This part carries both wheels of a cotton candy cart and does not need to turn. Measure from the cart's middle; both ends are alike.

It passes two legs of 25 mm square tube, centred at 131 mm, through 12.4 mm holes. Each wheel turns on it with a plain bore, 12.4 mm at its narrowest, from 146.5 to 184, and must keep some end play. Outside the wheel come a washer, 24 × 2 mm with an 8.4 mm hole, and an M8 lock nut 9.2 mm high. Both must tighten fully without gripping the wheel. A cap leaves room out to 201.

Each wheel loads it with 205 N at 178, three times that over a bump. Rain and wet grass reach it. Make 4,000 a year.

The load acts 34.5 mm outside the leg's outer face. In a 12 mm bar that gives 205 × 34.5 / 170 = 42 MPa, and 125 MPa over a bump, so S235 bright bar is enough. Its drawn surface serves as the bearing as it comes, with zinc plating against rust.

The full diameter ends in a shoulder at 184.5, 0.5 mm outside the wheel's bore. Washer and nut tighten against that shoulder and leave the wheel free. Beyond it a plain 8 mm land, 1.2 mm long, centres the washer. A 6.2 mm relief, 2 mm wide, ends the thread. The wheel's radial load never reaches this thin neck.

The M8 thread runs to 198, about 2 mm past the nut and clear of the cap. The whole bar is 396 mm long, and one turning program does both ends.

The part in CadQuery (millimetres):

```python
"""Axle."""

import cadquery as cq

WHEEL_Y = 178
SLEEVE_OUT = 6
AXLE_D, AXLE_THREAD, AXLE_END, AXLE_LAND, AXLE_RELIEF = 12, 8, 13.5, 1.2, (6.2, 2)
AXLE_SHOULDER = WHEEL_Y + SLEEVE_OUT + 0.5


def turned(*points):
    return cq.Workplane("XZ").polyline(points).close().revolve(360, (0, 0), (0, 1))


neck, wide, land = AXLE_RELIEF[0] / 2, AXLE_RELIEF[1], AXLE_SHOULDER + AXLE_LAND
r, tip = AXLE_THREAD / 2, AXLE_SHOULDER + AXLE_END
end = [(AXLE_D / 2, AXLE_SHOULDER), (r, AXLE_SHOULDER), (r, land), (neck, land), (neck, land + wide), (r, land + wide), (r, tip - 1), (r - 1, tip), (0, tip)]

result = turned(*[(x, -z) for x, z in reversed(end)], *end)
```
